Design the rear half of a rover's closed gear case. Datum: the output shaft's axis at the joint with the front half; y rearwards, z up. The front half is 64 wide, from z -31 to 74.

- Output shaft at z 0, layshaft at z 35, each in a 6 x 13 x 5 bearing whose front face lies at y 11; up to 120 N each. Both run on through the rear wall, to a joint and an encoder.
- Inside: a 46 mm gear on the layshaft, to y 10.3.
- Motor plate, screwed against this half at y 17.5. Its 13.3 mm pinions enter at x ±19, z 55.6, with screw heads 12.5 above and below.
- 3 mm dowels at x ±27.5, z 41 align both halves and the plate.
- Screws from the front half: (±26, -25), (±27, 69); from the plate: (0, 69), (±26, 30).
- Frame plates 64 apart, screwed at y 9, z -17 and 20.

Grease inside, dust outside. Three a year.

Three cases a year do not pay for a mould, so this half is sintered from PA12 with 3 mm walls. A print does not hold bearing fits or centre distances. The two seats and the dowel holes are therefore sized in one set-up.

Each seat is 13 mm across and 5.1 deep, which leaves the bearing 0.1 of float. A lip 1.4 mm thick, bored 10.6, holds the outer ring and clears the inner one. A 19 mm boss surrounds the seat; 120 N over 13 x 5 mm is under 2 MPa.

The dowel holes are 2.97 mm, a press fit, and run right through, so the same pins locate the front half and the motor plate. Two 15 mm openings let the 13.3 mm pinions pass, so the motors come out without opening the case. Recesses of 6.6 x 2 mm take their screw heads.

The frame screws' 2.3 mm pilot holes run through their bosses, and the screws shut them.

The part in FreeCAD (millimetres):

```python
"""Gearbox rear. Here z counts from 92 below the brief's datum: the output shaft lies at z 92."""

import math
import FreeCAD as App
import Part
from FreeCAD import Vector

PILOT = 2.3
SMALL = (6, 13, 5, 8.2)
BEARING_W = 5
LIP = 1.5
LIP_BORE = 10.6
DOWEL = 3
DOWEL_PRESS = 0.03
FIRST = dict(module=0.8, small=14, large=56, shift=0.3)
SECOND = dict(module=1, small=18, large=52, shift=0)
OUTPUT_Z, MOTOR_X = 92, 19
LAY_Z = OUTPUT_Z + SECOND["module"] * (SECOND["small"] + SECOND["large"]) / 2
MOTOR_Z = LAY_Z + math.sqrt((FIRST["module"] * (FIRST["small"] + FIRST["large"]) / 2) ** 2 - MOTOR_X ** 2)
GEARBOX_LOW, GEARBOX_TOP, GEARBOX_WALL, GEARBOX_BEARING = 61, 166, 3, 11
GEARBOX_HALF = GEARBOX_BEARING + BEARING_W + LIP
GEARBOX_SCREWS = [(s * x, z) for s in (-1, 1) for x, z in ((26, 67), (27, 161))]
GEARBOX_MOUNTS, MOUNT_BOSS = [(s * 9, z) for s in (-1, 1) for z in (75, 112)], (7.5, 9)  # their bosses: deep, high
GEARBOX_FLOAT = 0.1  # behind each bearing
GEARBOX_DOWELS = [(s * 27.5, 133) for s in (-1, 1)]
MOTOR_PLATE_SCREWS = [(0, 161), (-26, 122), (26, 122)]
MOTOR_SCREW = 12.5
FRAME_IN = 32
X = Vector(1, 0, 0)
Y = Vector(0, 1, 0)


def peg(d, at, way, length):
    """A round boss or hole."""
    return Part.makeCylinder(d / 2, length, Vector(*at), way)


def seat(d, at, way, length):
    """A bearing's seat, with a lead-in at its mouth."""
    lead_in = Part.makeCone(d / 2 + 0.4, d / 2, 0.4, Vector(*at), way)
    return peg(d, at, way, length).fuse(lead_in)


def block(width, depth, high, x, z, side):
    """A box centred on x and z, from y = 0 towards side."""
    return Part.makeBox(width, depth, high, Vector(x - width / 2, min(0, side * depth), z - high / 2))


def gearbox_half(side):
    """What the rear (1) and front (-1) halves share; they meet at y = 0."""
    middle, high, way = (GEARBOX_LOW + GEARBOX_TOP) / 2, GEARBOX_TOP - GEARBOX_LOW, Y * side
    half = block(2 * FRAME_IN, GEARBOX_HALF, high, 0, middle, side)
    half = half.makeFillet(5, [e for e in half.Edges if e.BoundBox.YLength > GEARBOX_HALF - 0.1])

    cavity = block(2 * (FRAME_IN - GEARBOX_WALL), GEARBOX_HALF - GEARBOX_WALL, high - 2 * GEARBOX_WALL,
                   0, middle, side)
    bosses = [peg(10, (x, 0, z), way, GEARBOX_HALF) for x, z in GEARBOX_SCREWS]
    for z in sorted({z for _, z in GEARBOX_MOUNTS}):
        for s in (-1, 1):
            bosses.append(block(MOUNT_BOSS[0], GEARBOX_HALF, MOUNT_BOSS[1],
                                s * (FRAME_IN - MOUNT_BOSS[0] / 2), z, side))
    bosses += [peg(7.4, (x, 0, z), way, GEARBOX_HALF) for x, z in GEARBOX_DOWELS]
    for boss in bosses:
        cavity = cavity.cut(boss)
    half = half.cut(cavity)

    for z in (OUTPUT_Z, LAY_Z):
        at = (0, side * GEARBOX_BEARING, z)
        half = half.fuse(peg(19, at, way, BEARING_W)).removeSplitter()
        half = half.cut(seat(SMALL[1], at, way, BEARING_W + GEARBOX_FLOAT))
        half = half.cut(peg(LIP_BORE, (0, 0, z), way, GEARBOX_HALF))
    for y, z in GEARBOX_MOUNTS:  # right through the bosses; the screws shut them
        for s in (-1, 1):
            half = half.cut(peg(PILOT, (s * FRAME_IN, y, z), X * -s, MOUNT_BOSS[0]))
    return half.removeSplitter()


def make_gearbox_rear():
    half = gearbox_half(1)
    for x, z in MOTOR_PLATE_SCREWS:
        half = half.fuse(peg(7, (x, GEARBOX_HALF, z), -Y, 6.6)).removeSplitter()
        half = half.cut(peg(PILOT, (x, GEARBOX_HALF, z), -Y, 6.6))
    for x, z in GEARBOX_SCREWS:
        half = half.cut(peg(PILOT, (x, 0, z), Y, 9))
    for x, z in GEARBOX_DOWELS:
        half = half.cut(peg(DOWEL - DOWEL_PRESS, (x, 0, z), Y, GEARBOX_HALF))
    for side in (-1, 1):
        half = half.cut(peg(15, (side * MOTOR_X, GEARBOX_HALF, MOTOR_Z), -Y, GEARBOX_WALL))
        for dz in (-MOTOR_SCREW, MOTOR_SCREW):  # room for the motor screws' heads
            half = half.cut(peg(6.6, (side * MOTOR_X, GEARBOX_HALF, MOTOR_Z + dz), -Y, 2))
    return half.removeSplitter()


result = make_gearbox_rear()
Part.show(result)
```
